At 600 a year, two per chair, we need an upright rear leg for a toddler's chair. It meets the flat underside of a 15 mm seat, 237 mm above the floor, at a 22 mm hole that goes right through; the seat's top must finish flat there for painting. One stretcher comes from the front, 109 mm above the floor. Its 15.9 mm tenon, chamfered to 14.9 mm at the end, must stop at the leg's axis. Nothing braces the leg sideways, so a foot that catches with 100 N brings 23.7 N m to the seat joint. A mortise in the seat opens 17.6 mm ahead of the leg's axis, and a wedge must still be driven into it from below. The style is turned country work.

The seat joint has to hold 23.7 N m alone, so the tenon uses the seat's full 15 mm. It is 21.9 mm across, and beech sees 23 MPa there in bending.

A 34 mm shoulder gives the joint its lever. The tenon pulls with 23.7 / 0.017 = 1.4 kN, or 1.4 MPa over the 980 mm² of glue that the slit described below leaves. A larger shoulder would soon cover the mortise; this one clears it by 0.6 mm.

A slit 2.5 mm wide and 11 mm deep lets a wedge spread the tenon from above, after which it is sanded flush. The slit runs fore and aft, so the tenon tightens sideways, where the leg has no brace.

The leg is turned, slit and then bored in a jig that keys in the slit, which lines up the 16 mm stretcher socket with it. The drill's point starts 0.3 mm short of the axis, so the stretcher's chamfered end seats at the axis.

CAD program (FreeCAD, mm):

```python
"""Rear leg."""

from math import radians, sin, sqrt, tan

import FreeCAD as App
import Part
from FreeCAD import Vector

PLY = 15  # the seat's birch plywood
SEAT_Z = 252
REAR_TENON = (22, PLY)  # through the seat and wedged, then sanded flush and painted over
STRETCHER_TENON = (16, 17)
GLUE_GAP = 0.1  # off the tenon's diameter
LEAD_IN = 0.5  # off the radius at the nose
POINT = tan(radians(31))  # slope of a 118 degree drill point
DRILL_START = 5  # clear of the wood, above a hole's mouth
KERF, KERF_DEPTH = 2.5, 11
WEDGE_L, WEDGE_HEAD, WEDGE_TIP = 10, 3, 2.2
LEG_H = SEAT_Z - PLY
LEG_D, FOOT_D = 34, 25
BEAD_Z, BEAD_R = 191, 12
LEG_SIDE = [(FOOT_D / 2, 0, 3), (18, 105, 700), (12, 182, 0),  # foot, swell, neck
            (12, 198, 0), (LEG_D / 2, 204, 5), (LEG_D / 2, LEG_H, 0)]  # drum
SIDE_STRETCHER_Z = 109
SOCKET_X = LEG_D / 2  # from a leg's axis to the root of the stretcher's tenon
STRETCHER_BIT = (STRETCHER_TENON[0], STRETCHER_TENON[1] - LEAD_IN * POINT)


def outline(corners):
    """The edges along a run of rounded corners."""
    points = [Vector(x, 0, z) for x, z, _ in corners]
    edges = []
    start = points[0]
    for i in range(1, len(points) - 1):
        corner, radius = points[i], corners[i][2]
        end = corner
        if radius:
            back = (points[i - 1] - corner).normalize()
            ahead = (points[i + 1] - corner).normalize()
            half = back.getAngle(ahead) / 2
            end = corner + back * (radius / tan(half))
            middle = corner + (back + ahead).normalize() * (radius / sin(half) - radius)
        edges.append(Part.LineSegment(start, end).toShape())
        start = end
        if radius:
            start = corner + ahead * (radius / tan(half))
            edges.append(Part.Arc(end, middle, start).toShape())
    edges.append(Part.LineSegment(start, points[-1]).toShape())
    return edges


def tenon(size, shoulder):
    """The corners of a tenon that stands on a shoulder."""
    socket_d, length = size
    r = (socket_d - GLUE_GAP) / 2
    return [(r, shoulder, 0), (r, shoulder + length, 0)]


def bead_end(neck, beyond):
    """The corner where the line from the neck to the next corner comes out of the bead."""
    start = Vector(neck[0], 0, neck[1])
    along = (Vector(beyond[0], 0, beyond[1]) - start).normalize()
    offset = start - Vector(LEG_D / 2 - BEAD_R, 0, BEAD_Z)
    b = offset.dot(along)
    end = start + along * (sqrt(b * b - offset.dot(offset) + BEAD_R**2) - b)
    return (end.x, end.z, 0)


def leg_profile(top):
    foot, swell, neck_bottom, neck_top, *drum = LEG_SIDE
    low = bead_end(neck_bottom, swell)
    high = bead_end(neck_top, drum[0])
    bead = Part.Arc(Vector(low[0], 0, low[1]), Vector(LEG_D / 2, 0, BEAD_Z), Vector(high[0], 0, high[1]))
    upper = [high, *drum, *tenon(top, LEG_H)]
    edges = outline([(0, 0, 0), foot, swell, low])
    edges.append(bead.toShape())
    edges += outline([*upper, (0, upper[-1][1], 0), (0, 0, 0)])
    return Part.Face(Part.Wire(edges))


def drill(bit):
    """A drilled hole, along +y from its mouth; it ends in the drill's point."""
    d, depth = bit
    along = Vector(0, 1, 0)
    shank = Part.makeCylinder(d / 2, DRILL_START + depth, Vector(0, -SOCKET_X - DRILL_START, SIDE_STRETCHER_Z), along)
    point = Part.makeCone(d / 2, 0, d / 2 * POINT, Vector(0, -SOCKET_X + depth, SIDE_STRETCHER_Z), along)
    return shank.fuse(point)


# The slit in the through tenon: cut parallel, and drawn as its wedge has opened it.
slit = Part.makeBox(KERF, LEG_D, 2 * KERF_DEPTH, Vector(-KERF / 2, -LEG_D / 2, SEAT_Z - KERF_DEPTH))
wedge = Part.Face(Part.makePolygon([
    Vector(-WEDGE_TIP / 2, -LEG_D / 2, SEAT_Z - WEDGE_L),
    Vector(WEDGE_TIP / 2, -LEG_D / 2, SEAT_Z - WEDGE_L),
    Vector(WEDGE_HEAD / 2, -LEG_D / 2, SEAT_Z),
    Vector(-WEDGE_HEAD / 2, -LEG_D / 2, SEAT_Z),
    Vector(-WEDGE_TIP / 2, -LEG_D / 2, SEAT_Z - WEDGE_L),
])).extrude(Vector(0, LEG_D, 0))

leg = leg_profile(REAR_TENON).revolve(Vector(0, 0, 0), Vector(0, 0, 1), 360)
leg = leg.cut(drill(STRETCHER_BIT)).cut(slit).cut(wedge).removeSplitter()

result = leg
Part.show(result)
```
